- 2,000 a year are needed of a vacuum-tight link between a steel housing and an alumina insulator. Steel grows 17 ppm/K and alumina 7, and the link must take up the difference.
- Datum: floor of the housing's socket, positions along the common axis in mm.
- Housing: socket 7.3 across, from 0 to 2.3, with a 0.5 chamfer at its mouth and a 6.7 passage below its floor.
- Insulator: stem 5.8 across (6.57 at the nose, inserted first), with a ground land 6.5 across from 10.8 to 12.0. There an 8.1 head begins, whose flat shoulder rests on this part with 0.04 of filler between.
- Both ends are sealed with silver-copper filler in one vacuum furnace run at 820 °C, without a jig. The insulator's weight stands on this part.
- Axial load in service: 31 N, pulling insulator from housing.
- Range -150 to 450 °C, with repeated bakes.

Kovar grows nearly as alumina does, so the ceramic joint stays lightly stressed and the steel end has to be absorbed by bending. That calls for a thin wall and some length. The tube is 7.26 mm outside and 6.6 mm inside, a 0.33 mm wall, with 8.5 mm free between socket and land. The axial pull is no issue: 31 N / 7.2 mm² = 4 MPa. The bending is what tires the wall. From -150 to 450 °C the steel outgrows Kovar (about 6 ppm/K) by 11 ppm/K × 600 K = 0.66%, and a thin tube held at the socket's mouth bends there by about 1.65 times that, 1.1% strain. Kovar yields at some 0.25%, so the wall yields both ways in each full swing, and a thinner one would too. How many bakes it lasts is still to be proved, by cycling brazed units and leak-testing them.

The outside leaves 0.02 mm of filler gap in the socket, and the bore passes the nose and leaves 0.05 mm round the land for metallising and filler.

A flange 8.0 mm across and 0.5 mm thick carries the insulator's head in the furnace and gives a flat seat for a foil of filler. Overall length is 11.96 mm, which leaves the 0.04 mm film. Small chamfers lead in at the socket end and at the land.

It is turned from bar, with both joint diameters cut while the stock still supports the wall.

CAD program (build123d, mm):

```python
"""Sleeve. Thin tube that takes up the unequal growth of body and insulator.
Built up along z from the socket's floor. Names that end in _AT count from the housing's far end, 21.5 below that floor."""

from build123d import *

BODY_L = 26.8
RELIEF_L = 3.0
SOCKET_D, SOCKET_L = 7.3, 2.3  # braze seat of the sleeve
BORE_D = 6.6  # centres the insulator's land
CORNER_R = 0.2  # turned inside corners
BRAZE_PLAY = 0.04  # on the diameter
FILM = 0.04  # metallising and filler that stay there; the rest of the foil fills the lap
HEAD_AT = 33.5
EDGE = 0.1  # lead-in chamfers
SLEEVE_D = SOCKET_D - BRAZE_PLAY
FLANGE_D, FLANGE_L, FLANGE_R = 8.0, 0.5, 0.15
FLOOR_AT = BODY_L - RELIEF_L
SLEEVE_AT = FLOOR_AT - SOCKET_L
SLEEVE_L = HEAD_AT - FILM - SLEEVE_AT
UP = (Align.CENTER, Align.CENTER, Align.MIN)


def rim(part, d, z):
    """The circular edge of diameter d at height z."""
    circles = part.edges().filter_by(GeomType.CIRCLE)
    return [e for e in circles if abs(2 * e.radius - d) + abs(e.arc_center.Z - z) < 1e-4]


flange_z = SLEEVE_L - FLANGE_L
with BuildPart() as sleeve:
    Cylinder(SLEEVE_D / 2, flange_z, align=UP)
    with Locations((0, 0, flange_z)):
        Cylinder(FLANGE_D / 2, FLANGE_L, align=UP)
    Hole(BORE_D / 2)
    fillet(rim(sleeve, FLANGE_D, flange_z), FLANGE_R)
    fillet(rim(sleeve, SLEEVE_D, flange_z), CORNER_R)
    chamfer(rim(sleeve, SLEEVE_D, 0) + rim(sleeve, BORE_D, SLEEVE_L), EDGE)

result = sleeve.part
```
